A 3D camera and two lamps look out through this pane at the front of a robot's inspection head, under dripping trains. 40 a year. Datum: pane's centre, mm.
- It lies in a recess 117 square with corner radius 8, 3.4 deep, round an opening 110 square.
- A foam gasket on the recess's floor is 2 thick when free and 1.4 thick when squeezed. Four pillars in the opening's corners, inside the gasket, set that squeeze.
- The pillars take 2.9 mm screws, 102 apart both ways.
- The outer face should be flush with the rim, so that drips do not collect.
- It is wiped clean of oil and dust every shift, may be knocked against a bogie, and comes off to reach the lamps.

Knocks rule out thin glass, so the pane is clear polycarbonate. Bare polycarbonate scratches when dust is wiped off, so I take sheet with a hard coat and have its outline and holes routed, since a laser chars polycarbonate; nothing then has to be machined on the optical faces.

The thickness follows from the recess: 3.4 mm less 1.4 mm of gasket leaves 2 mm, and the face ends flush with the rim at the pillars. The pane is 116 mm square with 7.5 mm corners. That gives 0.5 mm of room on each side, enough to lift it out, and a 3 mm overlap on the gasket all round the opening.

Four 3.4 mm holes stand 102 mm apart, 7 mm from the edges. They are loose on the 2.9 mm screws, so the pane is not strained when it is fitted. It bears on the pillars, so tightening the screws harder cannot squeeze the foam further.

The foam still bows the pane outward between the pillars. A soft closed-cell foam presses with about 0.02 N/mm² at this squeeze, or 0.06 N/mm along its 3 mm width. Half the pane, 58 mm wide and 2 mm thick, has I = 39 mm⁴; with E = 2,350 N/mm² a steady load would bow it by 5 × 0.06 × 102⁴ / (384 × 2,350 × 39) = 0.92 mm. The foam slackens as the pane rises, so the bow settles near 0.6 × 0.92 / (0.6 + 0.92) = 0.36 mm. That leaves 0.24 mm of the 0.6 mm squeeze at the middle of each side: the seal's weak spot, and the reason why the foam must be a soft grade. There the face also stands 0.36 mm above the rim instead of flush; it is raised, not sunk, so drips still run off.

The screws stand inside the gasket, and the loose holes leave 0.25 mm round each of them, through which water would run into the head. So each screw takes a rubber-faced washer under its head, 3 mm inside and 7 mm outside, with the rubber toward the pane. It laps the hole's edge by 1.8 mm all round, and its rubber closes on the screw as it is tightened.

The part in OpenSCAD (millimetres):

```openscad
// Head window.
// Comes off to reach lamps and camera. The origin is the centre of its inner face, and z points out.

$fn = 96;

HEAD_R = 8;
HOOD = [122, 122, 60];
CLEAR_3 = 3.4;

HEAD_WINDOW = [HOOD[0] - 6, HOOD[1] - 6, 2];
WINDOW_SCREWS = 102;  // inside the gasket: each takes a rubber-faced washer under its head

eps = 0.01;

module grid(pitch_x, pitch_y) {
    for (i = [-1, 1], k = [-1, 1])
        translate([i * pitch_x / 2, k * pitch_y / 2, 0])
            children();
}

// Extrudes a rectangle with round corners.
module slab(width, length, height, radius) {
    linear_extrude(height)
        offset(r = radius)
            square([width - 2 * radius, length - 2 * radius], center = true);
}

module head_window() {
    difference() {
        slab(HEAD_WINDOW[0], HEAD_WINDOW[1], HEAD_WINDOW[2], HEAD_R - 0.5);
        grid(WINDOW_SCREWS, WINDOW_SCREWS)
            translate([0, 0, -eps])
                cylinder(d = CLEAR_3, h = HEAD_WINDOW[2] + 2 * eps);
    }
}

head_window();
```
